Four wall quarters make up the eight-sided bin of a pellet cooler, and this is the one without door or windows. Seen from above, the deck and hood fix the outline: 1,500 mm across the outside, with each corner cut back 168 mm along both sides. A quarter covers one wide side and one narrow side. It stands between two flat strips 1,120.5 mm apart.

Neighbouring quarters meet it at the seams with outward flanges that stand square to the narrow side. Each has nine holes for M8, 128 mm apart and centred on the height, 22 mm out from the corner.

Inside are pellets at up to 90 °C, 600 kg/m3, at worst filled to the top, and up to 2 kPa of suction. Seams must be able to seal. Two go into every machine, so 120 a year.

One sheet can make the whole quarter, so there is no joint between its wide and narrow sides to weld or seal. It takes three folds: 90 degrees from the first flange to the narrow side, 45 to the wide side, and 45 to the second flange. All run parallel and are 1,120 mm long. The blank is just under 1.5 m wide.

The flanges are 42 mm deep. With the bolts 22 mm from the corner, 20 mm is left to the edge, and a nut clears the fold. The holes are 10 mm for M8, which lets four folded panels close into a ring without reaming.

The material is 2.66 mm mild steel. Folds and flanges hold the upright edges straight. The wide side may bow by some millimetres under pellets or suction. Nothing stands near its middle. The sloping ledge that sheds pellets off the deck ends 2.4 mm inside it, but only 83 mm above its foot, where the strip lets it bow little; sealant fills that gap, and a touch there would do no harm. It is laser cut, folded, welded to its strips, then painted.

CAD program (CadQuery, mm):

```python
"""Plain panel. A narrow and a wide face between two seam flanges, about the bin's axis; four such quarters chase each other round.
z = 0 is the floor under the machine, 1,154.76 mm below the panel's foot."""

from math import sqrt
import cadquery as cq

SHEET = 2.66
STRIP = 4.76
BEND_R = {SHEET: 3.2, STRIP: 6.4}
CLEAR = {4: 4.5, 5: 5.5, 6: 6.6, 8: 9, 10: 11, 12: 13.5, 16: 16.5}  # holes for metric bolts
DECK_Z = 1150
BIN, CORNER, BIN_TOP, FLANGE, BOLT_LINE = 750, 168, 2280, 42, 22
FACE, WALL_Z = BIN - CORNER, DECK_Z + STRIP
WALL_HEIGHT, MID_Z = BIN_TOP - STRIP - WALL_Z, (DECK_Z + BIN_TOP) / 2
SEAM_Z = [MID_Z + 128 * i for i in range(-4, 5)]
X, Y, Z = cq.Vector(1, 0, 0), cq.Vector(0, 1, 0), cq.Vector(0, 0, 1)
first, last = (X + Y).normalized() * -1, (X - Y).normalized()
SEAMS = [
    cq.Plane(origin=cq.Vector(x, y, 0) + out * BOLT_LINE, xDir=Z, normal=into)
    for x, y, out, into in ((-BIN, -FACE, first, last), (FACE, -BIN, last, first))
]


def folded(path, z, height, t=SHEET):
    """Sheet bent about lines along z. The metal lies left of the path."""
    lefts = [Z.cross(b - a).normalized() for a, b in zip(path, path[1:])]
    lefts = [lefts[0]] + lefts + [lefts[-1]]
    other = [c + (a + b) * (t / (1 + a.dot(b))) for c, a, b in zip(path, lefts, lefts[1:])]
    body = cq.Workplane("XY", origin=(0, 0, z)).polyline(path + other[::-1]).close().extrude(height)

    middle = Z * (z + height / 2)
    for i in range(1, len(path) - 1):
        turns_left = lefts[i].cross(lefts[i + 1]).z > 0
        inside, outside = (other[i], path[i]) if turns_left else (path[i], other[i])
        for corner, radius in ((inside, BEND_R[t]), (outside, BEND_R[t] + t)):
            edge = cq.selectors.NearestToPointSelector((corner + middle).toTuple())
            body = body.edges(edge).fillet(radius)
    return body


start, end = [seam.origin + seam.zDir * SHEET for seam in SEAMS]
path = [
    start + first * (FLANGE - BOLT_LINE),
    start - first * BOLT_LINE,
    cq.Vector(-FACE, -BIN, 0),
    cq.Vector(FACE - SHEET * sqrt(2), -BIN, 0),
    end + last * (FLANGE - BOLT_LINE),
]
result = folded(path, WALL_Z, WALL_HEIGHT)
for seam in SEAMS:
    holes = (
        cq.Workplane(seam)
        .pushPoints([(z, 0) for z in SEAM_Z])
        .circle((CLEAR[8] + 1) / 2)
        .extrude(SHEET + 1, both=True)
    )
    result = result.cut(holes)
```
